The top of a screw jack needs a bearing for its crank stem, which is 16.85 mm in diameter and turned by hand. Datum is the top face of a 10 mm steel plate with a 27 mm reamed hole. Directly under the plate lies the upper race of a thrust bearing, 27 mm in the bore and 4.5 mm thick; nothing else centres it. A ring that turns with the stem comes up to 15 mm below the datum. On top runs a steel washer, 30 mm outside, from which screw and leg hang when off the ground, about 70 N. Pushing the crank loads the stem sideways with up to 0.9 kN here. Rain falls on it, and nobody will oil it. 30,000 a year.

Nobody oils it, so the material brings its own oil: sintered bronze, pressed, sintered, sized and oil filled. At this volume the press tools pay, and seat, nose and bore are sized together.

The bore is 17 mm, 0.15 mm over the stem. With 15.5 mm of length, 0.9 kN gives 3.4 MPa on average. The seat is 27.05 mm, a press fit in the plate's 27 mm hole.

Below the seat a nose of 26.85 mm runs on to 14 mm under the datum. It stands 4 mm into the race and keeps it centred within its 0.15 mm of play, and it ends 1 mm above the turning ring. A flange 32 mm across and 1.5 mm thick carries the washer and covers the joint with the plate against rain. Every step narrows downward, so the part leaves the die without an undercut. The lower edges have a 0.3 mm chamfer, as a lead for stem and race.

The part in CadQuery (millimetres):

```python
"""Stem bush. The flange's underside lies at z = 0."""

import cadquery as cq

STEM_BORE = 17
BUSH_D = 27.05
BUSH_L = 9.5
BUSH_CHAMFER = 0.3
FLANGE_D = 32
FLANGE_T = 1.5
NOSE_D, NOSE_DOWN = 26.85, 14  # the bush's nose stands in the 27 bore of the 51205's housing race, and centres it

bush = (
    cq.Workplane("XY")
    .circle(FLANGE_D / 2)
    .extrude(FLANGE_T)
    .faces("<Z")
    .workplane()
    .circle(BUSH_D / 2)
    .extrude(BUSH_L)
    .faces("<Z")
    .workplane()
    .circle(NOSE_D / 2)
    .extrude(NOSE_DOWN - BUSH_L)
    .faces("<Z")
    .workplane()
    .hole(STEM_BORE)
    .faces("<Z")
    .edges()
    .chamfer(BUSH_CHAMFER)
)

result = bush
```
